Design the upright link that hangs a pair of contact bars from a charging head. Heights are from the axis of the rocker that carries the bars.
- Balance beam: 40 × 40 mm, on a 12 mm pin 70 mm above. Guide bar: 40 wide, 25 mm high, on a 12 mm pin 42 mm below. Both come from the same side, end 15 mm past their pins and tip ±14°. Their bushes make them 42 mm wide.
- Rocker: its 12 mm pin runs parallel to the beam, in flanged bushes of 14 mm outside diameter with 1 mm flanges. Its plates stand 52.5 mm apart.
- The link's lower end stops the rocker at 7° either way, against upright faces on the rocker, 33.6 mm to each side of its axis. One bar alone may push up with 250 N, 401 mm from the axis.
- Two earth leads are fixed by M8 rivet nuts, 11 mm holes.
- Light, outdoors, 600 a year.

If the beam and bar end inside the link, their pins are held on both sides. A square aluminium tube, 50 × 50 × 3.5, has 43 mm inside for their 42 mm. Outside, with two bush flanges, it fills 52 of the rocker's 52.5 mm.

I saw it 162 mm long and mill two notches in the one wall where beam and guide bar enter. The upper starts 36 mm above the rocker axis, the lower 16 mm below it. At 14° both bars clear the notch edges by about 7 mm. The wall left between the notches holds one of the rocker's bushes.

The tail reaches 72 mm below the axis. At 7° its edge lies 25 × cos 7° + 72 × sin 7° = 33.6 mm out, where it meets the rocker's face, 72 × cos 7° − 25 × sin 7° = 68 mm down. One bar alone gives 250 × 401 = 100 Nm, so the stop takes 1.5 kN. A shorter tail would raise that. The holes for the rivet nuts sit 36 mm above the axis.

CAD program (FreeCAD, mm):

```python
"""Hanger. z = 0 is its lower end, and the rocker's axis lies at z = 72; beam and guide bar enter from +y."""

import FreeCAD as App
import Part
from FreeCAD import Vector

PIN = 12
BUSH_OD = 14
GUIDE_DROP = 112
HANGER, HANGER_WALL, HANGER_TOP, HANGER_TAIL, ROLL_DROP = 50, 3.5, 20, 72, 70
HANGER_EARTH = 36
RIVET_HOLE = 11


def across_x(d, z):
    return Part.makeCylinder(d / 2, 2 * HANGER, Vector(-HANGER, 0, z), Vector(1, 0, 0))


def across_y(d, z):
    return Part.makeCylinder(d / 2, 2 * HANGER, Vector(0, -HANGER, z), Vector(0, 1, 0))


def sawn():
    """A length of stock along z from 0."""
    length = HANGER_TOP + ROLL_DROP + HANGER_TAIL
    inner = HANGER - 2 * HANGER_WALL
    outside = Part.makeBox(HANGER, HANGER, length, Vector(-HANGER / 2, -HANGER / 2, 0))
    outside = outside.makeFillet(1, [e for e in outside.Edges if e.BoundBox.ZLength > length / 2])
    return outside.cut(Part.makeBox(inner, inner, length + 2, Vector(-inner / 2, -inner / 2, -1)))


def hanger_notches():
    """Drawn in (x, z) from the hanger's lower end: the ways in for the beam and the guide bar."""
    roll, width = HANGER_TAIL, HANGER - 2 * HANGER_WALL
    notches = []
    for z in (roll + 36, roll - 16 - 80):
        notch = Part.makeBox(width, HANGER, 80, Vector(-width / 2, 0, z))
        notches.append(notch.makeFillet(5, [e for e in notch.Edges if e.BoundBox.YLength > HANGER / 2]))
    return notches


top = HANGER_TAIL + ROLL_DROP
holes = [
    across_x(PIN, top),
    across_x(PIN, top - GUIDE_DROP),
    across_y(BUSH_OD, HANGER_TAIL),
    across_x(RIVET_HOLE, HANGER_TAIL + HANGER_EARTH),
]
hanger = sawn()
for tool in holes + hanger_notches():
    hanger = hanger.cut(tool)

result = hanger.removeSplitter()
Part.show(result)
```
